- Fixed foot of a six-axis robot arm; 1,500 a year. Datum: table plane and the vertical turning axis.
- Table: four M16 anchors on a 300 mm square.
- Above: the turning gearbox's fixed side, Ø170 spigot, face at 232 mm. Nine M12 on Ø142 enter it from below.
- Centre: a cable tube with a Ø84 flange, 8 mm thick, under that face; below it a Ø60 clamp tube.
- Rear: a 190 × 176 mm connector panel at 148 mm from the axis, centred 118 mm up. Cables loop inside the base.
- Front, 163 mm from the axis: a stop lever's M12 pivot 110 mm up, and two Ø28 buffer pins at ±70 mm, 215 mm up, each taking 16 kN. An M10 screw holds each pin.
- Gearbox grease: in at the rear by an M10 × 1 port, 221 mm up, then up into the gearbox's face by a Ø8 hole with an O-ring, 71 mm behind the axis and 13 mm to the side.
- Small pieces: a Ø4 dowel for the cable tube, 37.5 mm in front of the axis; a zero-mark plate on top, on two M4 at 137 mm from the axis; an M5 earth screw at the panel's lower edge.
- Tilting moment 3,300 N m; turning torque 2,450 N m.
- Oil mist; hoist-placed, weight not critical.

The base must be stiff and hollow, and its weight costs nothing. Sand-cast iron gives that in one piece, open below so that a single core forms the cable room and the M12 screws can be reached.

- The arm turns, so the tilting moment is worst across the diagonal of the anchors, where it pulls on one: 3,300 / 0.424 = 7.8 kN. The foot spreads to 343 mm square, with 26 mm of iron under each anchor's washer.
- Side walls are 12 mm. The roof is 31 mm thick, spot-faced to 29 mm under the M12 heads.
- The buffer pins sit 30 mm deep at the height of the roof, so their 16 kN goes into the thickest iron.
- The stop lever's pivot needs a thread 23 mm deep, and its drill goes in 30 mm. In a plain 12 mm front wall the hole would break into the cable room and the thread would be 11 mm short. A rib inside, 40 mm wide at the pivot, makes the wall 36 mm thick there and leaves 6 mm of iron beyond the drill. It runs from the foot to the roof, as a rib that stopped short of the roof would lock the core in its box.
- The gearbox spigot, tube flange and clamp tube are all bored from above, which keeps them in line.
- The rear opening is 140 × 126 mm, and leaves a rim for the panel's gasket and six M5 screws.

CAD program (CadQuery, mm):

```python
"""Base."""

import math
import cadquery as cq


def polar(radius, *angles):
    return [(radius * math.cos(math.radians(a)), radius * math.sin(math.radians(a))) for a in angles]


def oblong(u0, u1, v0, v1, radius):
    return [(u0, v0, radius), (u1, v0, radius), (u1, v1, radius), (u0, v1, radius)]


def both_sides(half):
    """An outline from its half at positive v, mirrored about v = 0."""
    return [(u, -v, r) for u, v, r in half] + list(reversed(half))


def grid(us, vs):
    return [(u, v) for u in us for v in vs]


AXIS = (0, 0)
PITCH = {3: 0.5, 4: 0.7, 5: 0.8, 6: 1, 8: 1.25, 10: 1.5, 12: 1.75, 16: 2, 20: 2.5}
CLEAR = {3: 3.4, 4: 4.5, 5: 5.5, 6: 6.6, 8: 9, 10: 11, 12: 13.5, 16: 18}
LEAD_IN = 0.6
STOCK = 3
DRAFT = 2.5
GROOVE = 1.6
J1_REDUCER_OUTPUT = 170
STOP_PIN_D = 28
STOP_PIN_ROOT = 30

FOOT, FOOT_PAD, FOOT_HEIGHT, ANCHOR, BASE_TOP, PANEL_X = 343, 118, 28, 150, 238, -148
BASE_PLAN = both_sides([(-146, 96, 16), (-62, 163, 70), (168, 163, 158)])
PANEL_Z, PANEL_SIZE, WINDOW_SIZE = 118, (190, 176), (140, 126)
CARRIER_Z = BASE_TOP - 6
TUBE_FLANGE = 84
TUBE_FOOT = 8
CLAMP_TUBE_D = 60
CLAMP_TUBE_FLANGE = 64.5
CLAMP_TUBE_SEAT = CARRIER_Z - TUBE_FOOT - 4
CEILING = 203
J1_OUTPUT_SPOTS = polar(71, *(a + b for a in (30, 150, 270) for b in (-22, 0, 22)))  # RV-100C: nine M12 on 142
GREASE_RISER = (-71, -13)  # grease enters under the reducer, and leaves over the gears
J1_INLET_X, J1_INLET = -134, (GREASE_RISER[1], 221)
PAWL_PAD = 163
PAWL_Z = 110
J1_BUFFER_Y, J1_BUFFER_RISE = 70, 105
J1_BUFFERS = grid((J1_BUFFER_Y, -J1_BUFFER_Y), (PAWL_Z + J1_BUFFER_RISE,))
MARK_ANGLE = -112
ANCHORS = grid((-ANCHOR, ANCHOR), (-ANCHOR, ANCHOR))  # M16 anchors


def outline(workplane, corners):
    """A closed wire through corners (u, v, radius)."""
    points = [cq.Vector(u, v) for u, v, _ in corners]
    for k, here in enumerate(points):
        radius = corners[k][2]
        a = (points[k - 1] - here).normalized()
        b = (points[(k + 1) % len(points)] - here).normalized()
        half = a.getAngle(b) / 2
        leg = radius / math.tan(half)
        start, end = here + a * leg, here + b * leg
        middle = here + (a + b).normalized() * (radius / math.sin(half) - radius)
        workplane = workplane.lineTo(start.x, start.y) if k else workplane.moveTo(start.x, start.y)
        workplane = workplane.threePointArc((middle.x, middle.y), (end.x, end.y))
    return workplane.close()


def drafted(corners, height, edge=0, draft=DRAFT):
    """A boss that rises from the raw underside with draft, its far edge rounded."""
    boss = outline(cq.Workplane("XY", origin=(0, 0, -STOCK)), corners).extrude(height, taper=draft)
    return boss.faces(">Z").edges().fillet(edge) if edge else boss


def grow(body, boss, radius):
    """Adds a boss, blended into what is there."""

    def on_both(edge):
        middle = cq.Vertex.makeVertex(*edge.positionAt(0.5).toTuple())
        return max(body.val().distance(middle), boss.val().distance(middle)) < 0.01

    return body.union(boss).edges().filter(on_both).fillet(radius)


def block(x0, x1, half, z0, z1, radius):
    """A block across y = 0, its edges along x rounded."""
    return (
        cq.Workplane("XY")
        .box(x1 - x0, 2 * half, z1 - z0)
        .edges("|X")
        .fillet(radius)
        .translate(((x0 + x1) / 2, 0, (z0 + z1) / 2))
    )


def spun(profile):
    """A round piece, from points (diameter, z)."""
    return cq.Workplane("XZ").polyline([(d / 2, z) for d, z in profile]).close().revolve(360, (0, 0, 0), (0, 1, 0))


def bore(d, depth):
    """A fitted bore with a lead-in."""
    return spun([(0, -depth), (d, -depth), (d, -LEAD_IN), (d + 2 * LEAD_IN, 0), (0, 0)])


def disc(d, height):
    return cq.Workplane("XY").circle(d / 2).extrude(height)


def hole(d, depth, kind="drill", sink=None, pitch=None):
    """A drilled, tapped or reamed hole, with a spot face (diameter, rise) if asked for."""
    drill, drill_depth = d, depth
    if kind == "tap":
        pitch = pitch or PITCH[d]
        drill, drill_depth = round(d - pitch + 0.01, 1), depth + 3 * pitch
    elif kind == "ream":
        drill, drill_depth = round(d - 0.2, 1), depth + 1
    profile = [(0, -drill_depth - drill / 2 * math.tan(math.radians(20))), (drill, -drill_depth)]
    if kind != "drill":
        profile += [(drill, -depth), (d, -depth)]
    if sink:
        profile += [(d, 0), (sink[0], 0), (sink[0], sink[1] + 1), (0, sink[1] + 1)]
    else:
        profile += [(d, 0.5), (0, 0.5)]
    return spun(profile)


def seats(way, level, spots, tool):
    """Copies of a tool at spots on a face, its z pointing out of the face."""
    if way[0] == "-":
        tool = tool.rotate((0, 0, 0), (1, 0, 0), 180)
    plane = "YZ" if way[1] == "X" else "XY"
    return (
        cq.Workplane(plane)
        .workplane(offset=level)
        .pushPoints(spots)
        .eachpoint(lambda place: tool.val().moved(place), useLocalCoordinates=True)
    )


def base_body():
    body = drafted(BASE_PLAN, BASE_TOP + 2 * STOCK, 8)
    half = FOOT_PAD / 2
    foot = drafted(oblong(-half, half, -half, half, 20), FOOT_HEIGHT + STOCK, 4)
    for sx, sy in grid((-1, 1), (-1, 1)):
        body = grow(body, foot.translate((sx * (FOOT / 2 - half), sy * (FOOT / 2 - half), 0)), 8)
    panel_pad = oblong(PANEL_X - 2 * STOCK, -100, -PANEL_SIZE[0] / 2 - 7, PANEL_SIZE[0] / 2 + 7, 7)
    body = body.union(drafted(panel_pad, PANEL_Z + PANEL_SIZE[1] / 2 + 8, draft=1))
    return body.union(drafted(oblong(90, PAWL_PAD + 7, -100, 100, 10), BASE_TOP + 2 * STOCK, 2, 1))


def base_core():
    room = both_sides([(-128, 80, 16), (-56, 151, 60), (156, 151, 146)])
    core = drafted(room, CARRIER_Z - 28, 14)
    core = core.union(drafted(oblong(60, PAWL_PAD - 14, -88, 88, 20), 190, 12, 2))
    # a rib inside the front wall holds the thread of the pawl's pivot; it widens up to the roof, so that the core draws downward
    roof = cq.Workplane(cq.Plane(origin=(0, 0, CEILING), xDir=(1, 0, 0), normal=(0, 0, -1)))
    rib = outline(roof, oblong(PAWL_PAD - 40, PAWL_PAD + 7, -24, 24, 12)).extrude(CEILING + 2 * STOCK, taper=DRAFT)
    core = core.cut(rib)
    core = core.union(spun([(0, 190), (55, 190), (48, BASE_TOP + 40), (0, BASE_TOP + 40)]))
    width, height = WINDOW_SIZE
    return core.union(block(-156, -100, width / 2, PANEL_Z - height / 2, PANEL_Z + height / 2, 14))


base = base_body().cut(base_core())

# mounting face and top face
base = base.intersect(cq.Workplane("XY").box(2 * FOOT, 2 * FOOT, BASE_TOP, centered=(True, True, False)))

# carrier register, cable tube seat, clamp tube recess and clamp tube seat
base = (
    base.cut(seats("+Z", BASE_TOP, [AXIS], bore(J1_REDUCER_OUTPUT, BASE_TOP - CARRIER_Z)))
    .cut(seats("+Z", CARRIER_Z, [AXIS], bore(TUBE_FLANGE, TUBE_FOOT)))
    .cut(seats("+Z", CLAMP_TUBE_SEAT, [AXIS], disc(CLAMP_TUBE_FLANGE + 0.5, CARRIER_Z - TUBE_FOOT - CLAMP_TUBE_SEAT + 1)))
    .cut(seats("+Z", CLAMP_TUBE_SEAT, [AXIS], bore(CLAMP_TUBE_D, 21)))
)

# panel face, stop pad and stop pin seats
base = (
    base.cut(block(PANEL_X - 8, PANEL_X, 116, FOOT_HEIGHT + 1, 222, 11))
    .cut(block(PAWL_PAD, PAWL_PAD + 7, 112, PAWL_Z - 30, BASE_TOP + 14, 11))
    .cut(seats("+X", PAWL_PAD, J1_BUFFERS, bore(STOP_PIN_D, STOP_PIN_ROOT)))
)

# J1 carrier screws, cable tube dowel and zero mark screws
base = (
    base.cut(seats("-Z", CEILING, J1_OUTPUT_SPOTS, disc(22, 4)))
    .cut(seats("+Z", CARRIER_Z, J1_OUTPUT_SPOTS, hole(CLEAR[12], CARRIER_Z - CEILING + 1)))
    .cut(seats("+Z", CARRIER_Z - TUBE_FOOT, polar(37.5, 0), hole(4, 8, "ream")))
    .cut(seats("+Z", BASE_TOP, polar(137, MARK_ANGLE - 3, MARK_ANGLE + 3), hole(4, 8, "tap")))
)

# anchor holes and anchor faces
base = (
    base.cut(seats("-Z", 0, ANCHORS, hole(CLEAR[16], FOOT_HEIGHT + 1)))
    .cut(seats("+Z", FOOT_HEIGHT - 2, ANCHORS, disc(32, 3)))
)

# J1 grease riser, inlet and way; the inlet takes a collared plug DIN 908 M10 x 1
base = (
    base.cut(seats("+Z", CARRIER_Z - GROOVE, [GREASE_RISER], hole(8, 12, sink=(14.2, GROOVE))))
    .cut(seats("-X", J1_INLET_X, [J1_INLET], hole(10, 11, "tap", (16, 4), 1)))
    .cut(seats("-X", J1_INLET_X, [J1_INLET], hole(7, GREASE_RISER[0] - J1_INLET_X)))
)

# panel screws, earth screw, buffer screws and pawl pivot
base = (
    base.cut(seats("-X", PANEL_X, grid((-85, 85), (PANEL_Z - 76, PANEL_Z, PANEL_Z + 76)), hole(5, 10, "tap")))
    .cut(seats("-X", PANEL_X, [(52, 40)], hole(5, 11, "tap")))
    .cut(seats("+X", PAWL_PAD - STOP_PIN_ROOT, J1_BUFFERS, hole(10, 17, "tap")))
    .cut(seats("+X", PAWL_PAD, [(0, PAWL_Z)], hole(12, 23, "tap")))
)

result = base
```
